Fourteen cables and hoses enter a gantry that turns a full turn and back. They lie side by side as a flat band and must wind up on a drum that turns with the gantry.

Use the gantry's rear face as z = 0, with z along its axis. A mounting ring 8 mm thick, 304 mm inside and 470 outside, is already there to carry the drum. The band is centred at z = 330 and lies within 101 mm of that line. Its thickest line is 14 mm. Where lines wind on, they need a bend radius of at least ten diameters.

After the wrap the band is held by a clamp with two M5 screws 222 mm apart along z. Then it must pass inside the drum and on toward z = 0. A panel stands at z = 650. We build ten machines a year.

Ten diameters of the thickest line is 140 mm, so I choose a drum radius of 160 mm. One turn then winds on about a metre of band.

The load is only cable weight, and 4 mm S235 is enough. At ten a year I cut the sheet flat with its window already in it, roll it and weld the seam. Thick tube would need a window cut on the curve. The drum runs from z = 8, on the mounting ring, to z = 470, past the band's edge and its clamp.

The window lets the band dive inside. It is 210 mm long, so every line passes, and spans 32° of the circumference, about 89 mm, to give them room to curve in. The lines bend in right over the edge beside the clamp, and a sharp one can chafe them through. All four edges are therefore rounded to 1.5 mm on both faces before the sheet is rolled. The window's corners have a radius of 4 mm, so that the rounding runs on round them; the edge beside the clamp stays straight for 202 mm, the band's full width.

The clamp's two M5 holes lie 10° beyond the window's edge, so the band is held just before it bends inward. They are drilled and tapped after rolling, which would distort them.

The model, in CadQuery:

```python
"""Cable reel."""

import cadquery as cq

BACK_Y = 1550
REEL_R = 160
REEL_T = 4
REEL_L = 470
REEL_FLANGE = (235, 8)
REEL_WINDOW = (-2, 30)
WINDOW_CORNER_R = 4
WINDOW_EDGE_R = 1.5
REEL_CLAMP_ANGLE = 40
BAND_Y = 1880
BAND_HALF = 120
BAND_THREAD = 5

window_z = BAND_Y - BACK_Y


def make_cable_reel():  # it turns with the gantry and winds up the band, which goes in through its window
    # begun opposite the window, so that the model's seam doesn't cut the window's edges
    reel = (
        cq.Workplane("XZ")
        .moveTo(REEL_T / 2 - REEL_R, (REEL_FLANGE[1] + REEL_L) / 2)
        .rect(REEL_T, REEL_L - REEL_FLANGE[1])
        .revolve(360, (0, 0), (0, 1))
    )
    window = (
        cq.Workplane("XZ")
        .moveTo(REEL_R, window_z)
        .rect(4 * REEL_T, 2 * (BAND_HALF - 15))
        .revolve(REEL_WINDOW[1] - REEL_WINDOW[0], (0, 0), (0, 1))
        .rotate((0, 0, 0), (0, 0, 1), -REEL_WINDOW[1])
    )
    reel = reel.cut(window)
    reel = reel.edges().filter(lambda e: e.Length() < 2 * REEL_T).fillet(WINDOW_CORNER_R)
    # it runs on round the corners, on both faces, and spares the lines' sheaths
    reel = reel.edges("|Z").filter(lambda e: e.Center().x > 0).fillet(WINDOW_EDGE_R)

    # tapped holes for the band's clamps
    taps = (
        cq.Workplane("YZ", origin=(REEL_R, 0, window_z))
        .pushPoints([(0, -(BAND_HALF - 9)), (0, BAND_HALF - 9)])
        .circle(BAND_THREAD / 2)
        .extrude(-(REEL_T + 1))
        .rotate((0, 0, 0), (0, 0, 1), -REEL_CLAMP_ANGLE)
    )
    return reel.cut(taps)


result = make_cable_reel()
```
